The right leg of a small walking figure swings on a cross pin and needs a light spring to bring it forward, plus a soft buffer when it has swung 9° back. Take the pin's axis and the figure's middle plane as datum. The leg is a 0.5 mm plate centred 5 mm to the right; outside it a round boss, 3.2 mm across, reaches to 9.85 mm, and the clothing's inner face is at about 10.2 mm. A fixed pin of 1.6 mm lies 12 mm ahead, 9° above level. The leg has a 0.6 mm hole, 6 mm below and 1.9 mm ahead of the axis, and an opening towards the fixed pin whose upper edge can land on the buffer. The spring should rest with the leg 11° forward and give no more than 0.8 N mm at 9° back. Yearly need: 40,000.

One piece of wire can be both spring and buffer. I coil 0.3 mm spring steel round the boss at a mean diameter of 3.8 mm, which leaves 0.15 mm all round.

Nearly four turns give 206,000 × 0.3⁴ / (64 × 3.8 × 3.8) = 1.8 N mm per radian, and the long ends soften that further. Over the 20° from rest to 9° back, that is at most 0.63 N mm.

The pitch of 0.95 mm spreads the coil over the space between leg and clothing, so it cannot drift outward and unhook.

- **Arm:** runs 6 mm down and turns inward through the leg's hole.
- **Tail:** slants inward through the leg's opening to the fixed pin, and is bent half round it in a hairpin of 1 mm radius. The leg's edge lands on this span, which gives way like a beam.

The shape is the fitted one, with the leg 7° forward.

CAD program (CadQuery, mm):

```python
"""Right spring.

The origin lies on the leg's pin (the back pin) in the figure's middle plane; x runs to the rear, y up, and the right side is at -z.
The hip pin is the fixed pin ahead, and the hip bush's head is the boss.
"""

import math
import cadquery as cq

PIN_BODY = 1.6  # hip pin and back pin, between their shoulders
TILT = math.radians(9)  # sets the fixed pin above level
HIP_AT, BACK_PIN_AT = -88.5, -76.5
RIGHT_SWING = -7
SPRING_WIRE, SPRING_R, SPRING_PITCH, SPRING_COILS = 0.3, 1.9, 0.95, 3  # whole coils; 1.3 N mm a radian
SPRING_Y, SPRING_ARM, SPRING_TIP, SPRING_BEND_R = 9.4, 6, 2, 0.7  # the coil fills the room between smock and leg
HAIRPIN_Y, TAIL_FLAT = 2.4, 1.4  # the tail slants inward through the leg, between two flat ends
HAIRPIN_R, HAIRPIN_L = (PIN_BODY + SPRING_WIRE) / 2 + 0.05, 2  # the tail's end, round the hip pin
BACK_PIN = cq.Vector(math.cos(TILT), -math.sin(TILT), 0) * (BACK_PIN_AT - HIP_AT)


def polar(radius, degrees):
    return cq.Vector(radius * math.cos(math.radians(degrees)), radius * math.sin(math.radians(degrees)), 0)


def bearing(vector):
    return math.degrees(math.atan2(vector.y, vector.x))


def wire(corners, diameter, radius):
    """Round wire through the corners, bent to one centre-line radius."""
    path = cq.Wire.makePolygon(corners).fillet(radius)
    return (
        cq.Workplane(cq.Plane(corners[0], normal=corners[1] - corners[0]))
        .circle(diameter / 2)
        .sweep(cq.Workplane(obj=path))
    )


def spring_path(swing):
    """The left spring about the back pin: the corners of its tail, the coil's first angle and its sweep, and the corners of its arm."""
    pin = -BACK_PIN
    start = bearing(pin) + math.degrees(math.acos((SPRING_R + HAIRPIN_R) / pin.Length))
    wound = 360 * (SPRING_COILS + 1) + 180 + swing - start
    last = polar(SPRING_R, start + wound) + cq.Vector(0, 0, SPRING_Y - SPRING_PITCH * wound / 360)
    elbow = last + polar(SPRING_ARM, 270 + swing)
    end = pin - polar(HAIRPIN_R, start) + cq.Vector(0, 0, HAIRPIN_Y)
    root = polar(SPRING_R, start) + cq.Vector(0, 0, SPRING_Y)
    tail = [end, end + polar(TAIL_FLAT, start + 90), root - polar(TAIL_FLAT, start + 90), root]
    return tail, start, wound, [last, elbow, cq.Vector(elbow.x, elbow.y, SPRING_TIP)]


def hair_spring(swing):
    """A torsion spring round the hip bush's head. Its arm hooks through the leg; its tail is the leg's buffer, and is bent back round the hip pin."""
    tail, start, wound, arm = spring_path(swing)
    helix = cq.Wire.makeHelix(
        SPRING_PITCH, SPRING_PITCH * wound / 360, SPRING_R, cq.Vector(0, 0, SPRING_Y)
    ).rotate(cq.Vector(0, 0, 0), cq.Vector(0, 0, 1), start)
    coil = (
        cq.Workplane(cq.Plane(tail[-1], normal=tail[-1] - tail[-2]))
        .circle(SPRING_WIRE / 2)
        .sweep(cq.Workplane(obj=helix), isFrenet=True)
        .mirror("XY", (0, 0, SPRING_Y))
    )
    hairpin = (
        cq.Workplane(cq.Plane(tail[0], xDir=polar(1, start), normal=tail[0] - tail[1]))
        .circle(SPRING_WIRE / 2)
        .revolve(180, (HAIRPIN_R, 0, 0), (HAIRPIN_R, 1, 0))
    )
    turn = tail[0] + polar(2 * HAIRPIN_R, start)
    hairpin_end = (
        cq.Workplane(cq.Plane(turn, normal=polar(1, start + 90)))
        .circle(SPRING_WIRE / 2)
        .extrude(HAIRPIN_L)
    )
    return (
        coil.union(wire(tail, SPRING_WIRE, SPRING_BEND_R))
        .union(hairpin)
        .union(hairpin_end)
        .union(wire(arm, SPRING_WIRE, SPRING_BEND_R))
    )


result = hair_spring(RIGHT_SWING).mirror("XY")
```
